- Fixed on top of a small boring gearbox, it clamps that to a motor's nose. The gearbox must come off with one screw, turned from the front, and go back at the same angle.
- Datum: floor of the centring recess in the gearbox's cover, heights upward.
- Recess: 61 mm across, 1 mm deep. Four M5 countersunk screws come up through 9 mm of cover, on a 49 mm circle, at front, rear and both sides.
- Motor nose: 45.97 mm outside, 36 mm bore, its end at height 22.
- Motor flange above: underside at height 48, with a 4.1 mm hole, 4.5 mm deep, 29.5 mm to the left of the axis.
- A 31 mm coupling turns inside.
- Loads: 600 N upward, 7.5 N m peak; the gearbox weighs under 3 kg.
- 600 a year.

The clamp and its screw's thread are used at every change of pattern, so I choose C45 steel, turned from a sawn slice and zinc plated.

The lower end is 60.96 mm across and centres in the recess. Its 36 mm bore clears the coupling, and four M5 threads sit in the middle of the wall. Above height 22 the bore opens to 46 mm; the ledge takes the thrust straight from the nose.

To clamp, the ring must flex. A 2 mm slit opens it on the right, and a 2 mm cross cut below frees that half from the solid base. Without the cross cut the base would hold the jaws apart. One M6 screw from the front draws them together, on flat seats.

A 4 mm pin pressed into the left side, the half that doesn't move, stands 3.5 mm out and enters the motor flange. The top ends at 47.5, half a millimetre clear of that flange.

The model, in build123d:

```python
"""Head collar."""

import math
from build123d import *

NOSE_D = 46
NOSE_BORE = 36
NOSE_Z = 1040
COLLAR_SPIGOT, COLLAR_D = 61, 71
COLLAR_Z, COLLAR_STEP_Z, COLLAR_TOP = 1018, 1043, 1065.5
COLLAR_SCREW = (7, 29.5, 1054.5)
COLLAR_EXIT = -12
COLLAR_SLIT = 2
COLLAR_COUNTERBORE = 10.5
COLLAR_THREAD, COLLAR_THREAD_L = 5, 10
COLLAR_BOLTS = [(24.5 * math.cos(a), 24.5 * math.sin(a)) for a in (k * math.pi / 2 for k in range(4))]
INDEX_Y = -29.5
PIN_TIGHT = 3.98
PIN_DEEP = 10
G14 = 13.157
G18 = 9.728
PITCH = {3: 0.5, 4: 0.7, 5: 0.8, 6: 1, 8: 1.25, 10: 1.5, 12: 1, 19: 1, G14: 1.337, G18: 0.907}  # larger threads have 1.5
CLEAR = {3: 3.4, 4: 4.5, 5: 5.5, 6: 6.6, 8: 9, 10: 11}
EDGE = 0.5  # chamfer on turned ends
UP, DOWN = (0, 0, 1), (0, 0, -1)
FRONT, BACK = (1, 0, 0), (-1, 0, 0)
FAR = (0, 1, 0)
STANDING = (Align.CENTER, Align.CENTER, Align.MIN)
SIDES = (-1, 1)


def toward(point, way, across=None):
    """The place at a point whose z axis is way and whose x axis is across."""
    return Plane(origin=point, z_dir=way, x_dir=across or (FAR if way[0] else FRONT)).location


def block(x, y, z, mode=Mode.ADD):
    """A block between pairs of limits; one number is a width about the middle."""
    spans = [v if isinstance(v, tuple) else (-v / 2, v / 2) for v in (x, y, z)]
    with Locations(tuple((a + b) / 2 for a, b in spans)):
        Box(*(abs(b - a) for a, b in spans), mode=mode)


def boss(d, length, way, *points, mode=Mode.ADD):
    with Locations(*[toward(p, way) for p in points]):
        Cylinder(d / 2, length, align=STANDING, mode=mode)


def drill(d, depth, way, *points):
    boss(d, depth, way, *points, mode=Mode.SUBTRACT)


def tap(d, depth, way, *points):
    """Blind threads, drilled three pitches deeper."""
    drill(d, depth, way, *points)
    drill(round(d - PITCH[d] + 0.01, 1), depth + 3 * PITCH[d], way, *points)


def turn(*profile, mode=Mode.ADD):
    """Revolves a closed profile of (diameter, height) about z."""
    with BuildSketch(Plane.XZ, mode=Mode.PRIVATE) as half:
        Polygon(*[(d / 2, z) for d, z in profile], align=None)
    revolve(half.sketch.faces(), Axis.Z, mode=mode)


step, top = COLLAR_STEP_Z - COLLAR_Z, COLLAR_TOP - COLLAR_Z
seat, (x, y, z) = NOSE_Z - COLLAR_Z, COLLAR_SCREW
with BuildPart() as collar:
    turn((NOSE_BORE, 0), (COLLAR_SPIGOT - 0.04, 0), (COLLAR_SPIGOT - 0.04, step), (COLLAR_D - 2 * EDGE, step), (COLLAR_D, step + EDGE),
         (COLLAR_D, top - EDGE), (COLLAR_D - 2 * EDGE, top), (NOSE_D, top), (NOSE_D, seat), (NOSE_BORE, seat))
    block(COLLAR_SLIT, (0, COLLAR_D), (step - COLLAR_SLIT, top), Mode.SUBTRACT)  # clamping slit
    block(2 * COLLAR_D, (0, COLLAR_D), (step - COLLAR_SLIT, step), Mode.SUBTRACT)  # frees the two jaws
    drill(6, 30, BACK, (0, y, z - COLLAR_Z))
    drill(CLEAR[6], 30, FRONT, (0, y, z - COLLAR_Z))
    for s, face in zip(SIDES, (COLLAR_EXIT, x)):  # flat seats where the screw enters and leaves
        with BuildSketch(Plane.YZ.offset(face)), Locations((y + 10, z - COLLAR_Z)):
            SlotCenterToCenter(20, COLLAR_COUNTERBORE)
        extrude(amount=s * 30, mode=Mode.SUBTRACT)
    tap(COLLAR_THREAD, COLLAR_THREAD_L, UP, *[(u, v, 0) for u, v in COLLAR_BOLTS])
    drill(PIN_TIGHT, PIN_DEEP, DOWN, (0, INDEX_Y, top))

result = collar.part
```
